- Last gear of a toy robot's track drive. It turns the track's drive sprocket through a shared axle.
- Datum: the axle's centreline and this gear's middle plane.
- Axle: cross section, 4.78 mm over ribs 1.8 mm wide. It must carry the torque without slip.
- Driving gear: nylon, 8 teeth, module 1, 20 degree pressure angle, profile shift +0.3, 7.8 mm wide. Its axis is 16.0 mm away, and it turns three times for each turn here.
- Neighbours stand at 4.1 mm on either side of the middle plane.
- The track's guides sweep round the gear, down to 15.2 mm from the axis.
- Load: 0.08 N m at stall, about 127 rpm running free.
- Indoor floors, some fluff, no grease.
- 60,000 a year.

Three to one at 16.0 mm and module 1 gives 24 teeth on a 12 mm pitch radius. A shift of -0.3 balances the pinion's +0.3 and keeps the centre distance. The tips reach 12.55 mm, well inside the track's guides.

Stall puts 0.08 / 0.012 = 6.7 N on a tooth. At 3.8 mm face width and a form factor of 0.3 that is about 6 MPa, so the teeth need not fill the layer. The hub does: at 7.8 mm it grips the axle over its middle 5.6 mm and keeps the gear upright between its neighbours.

I mould it in acetal, which runs dry against the nylon pinion. The web is thinned to 2.0 mm inside the rim. Four pin gates between the arms of the cross hole fill the gear evenly, which keeps it round. Each breaks off in a 0.1 mm dimple, so no stub rubs the next piece. Four 4.9 mm pin holes stand round the hub.

The part in CadQuery (millimetres):

```python
"""Gear 24."""

import math
import cadquery as cq

U = 8.0  # pitch of studs and holes
PLAY = 0.2  # every piece is this much under its grid size
GRIP = 0.02
BEAM_W, BEAM_T = 7.4, U - PLAY
HOLE_D = 4.9
STRAIGHT = 2.8  # so far each way from its middle a hole grips, and has no draft
AXLE_D, AXLE_RIB = 4.78, 1.8
CROSS_D = AXLE_D - GRIP
GEAR_24 = (1.0, 24, -0.3, 12.55, 10.5)
GEAR_24_W, GEAR_24_WEB = 3.8, 2.0
PRESSURE_ANGLE, BACKLASH = 20, 0.16  # backlash of a pair, in modules
HUB_GATES = (4, 2.4)
DIMPLE_D = 0.9
DIMPLE = 0.1


def cross(z, across=CROSS_D, rib=AXLE_RIB - GRIP):
    """The outline of a cross hole at height z."""
    r, h = across / 2, rib / 2
    e = math.sqrt(r**2 - h**2)
    return (
        cq.Workplane("XY", origin=(0, 0, z))
        .moveTo(e, -h)
        .threePointArc((r, 0), (e, h))
        .lineTo(h, h)
        .lineTo(h, e)
        .threePointArc((0, r), (-h, e))
        .lineTo(-h, h)
        .lineTo(-e, h)
        .threePointArc((-r, 0), (-e, -h))
        .lineTo(-h, -h)
        .lineTo(-h, -e)
        .threePointArc((0, -r), (h, -e))
        .lineTo(h, -h)
        .close()
        .val()
    )


def turned(points):
    """A solid of revolution about Z through (radius, z) points."""
    return cq.Workplane("XZ").polyline(points).close().revolve(360, (0, 0, 0), (0, 1, 0))


def hole_wall(half):
    """(radius, z) of a pin hole that is cored from both ends: a straight land, eased toward -half and half."""
    return [(HOLE_D / 2 + 0.02, -half), (HOLE_D / 2, -STRAIGHT), (HOLE_D / 2, STRAIGHT), (HOLE_D / 2 + 0.02, half)]


def plain_hole():
    """A pin hole without counterbores."""
    return turned([(0, -U / 2), *hole_wall(U / 2), (0, U / 2)])


def cross_hole():
    """What a cross hole along Z takes away, centred on the origin: a land that grips, and a lead-in at both ends."""
    mouth = (CROSS_D + 0.1, AXLE_RIB + 0.1)
    sections = [cross(-U / 2, *mouth), cross(-STRAIGHT), cross(STRAIGHT), cross(U / 2, *mouth)]
    return cq.Workplane(obj=cq.Solid.makeLoft(sections, True))


def dimples(gates, z):
    """The gates' dimples, four of them between the arms of a cross hole."""
    count, radius = gates
    return (
        cq.Workplane("XY", origin=(0, 0, z - DIMPLE))
        .polarArray(radius, 180 / count, 360, count)
        .circle(DIMPLE_D / 2)
        .extrude(2 * DIMPLE)
    )


def teeth(module, count, shift, tip, root):
    """An involute gear's outline, one tooth on +X."""
    angle = math.radians(PRESSURE_ANGLE)
    base = module * count / 2 * math.cos(angle)
    involute = lambda a: math.tan(a) - a
    thick = math.pi / 2 + 2 * shift * math.tan(angle) - BACKLASH / 2
    half = lambda r: thick / count + involute(angle) - involute(math.acos(min(base / r, 1)))
    polar = lambda r, a: (r * math.cos(a), r * math.sin(a))
    foot = max(base, root)
    middle = foot + (tip - foot) * 0.4
    step = 2 * math.pi / count
    outline = cq.Workplane("XY").moveTo(*polar(root, -half(foot)))
    for k in range(count):
        a = k * step
        if k > 0:
            outline = outline.lineTo(*polar(root, a - half(foot)))
        if root < foot:
            outline = outline.lineTo(*polar(foot, a - half(foot)))
        outline = (
            outline.threePointArc(polar(middle, a - half(middle)), polar(tip, a - half(tip)))
            .lineTo(*polar(tip, a + half(tip)))
            .threePointArc(polar(middle, a + half(middle)), polar(foot, a + half(foot)))
        )
        if root < foot:
            outline = outline.lineTo(*polar(root, a + half(foot)))
    return outline.close()


recess = (GEAR_24_W - GEAR_24_WEB) / 2
part = (
    teeth(*GEAR_24)
    .extrude(GEAR_24_W / 2, both=True)
    .faces(">Z")
    .workplane(origin=(0, 0, 0))
    .circle(8.7)
    .cutBlind(-recess)
    .faces("<Z")
    .workplane(origin=(0, 0, 0))
    .circle(8.7)
    .cutBlind(-recess)
)

hub = cq.Workplane("XY").circle(BEAM_W / 2).extrude(BEAM_T / 2, both=True)
bosses = cq.Workplane("XY").rarray(U, U, 2, 2).circle(3.35).extrude(BEAM_T / 2, both=True)
part = part.union(hub).union(bosses)

pin_hole = plain_hole().val()
pin_holes = cq.Workplane("XY").rarray(U, U, 2, 2).eachpoint(lambda place: pin_hole.moved(place))
part = part.cut(pin_holes).cut(cross_hole()).cut(dimples(HUB_GATES, BEAM_T / 2))

result = part
```
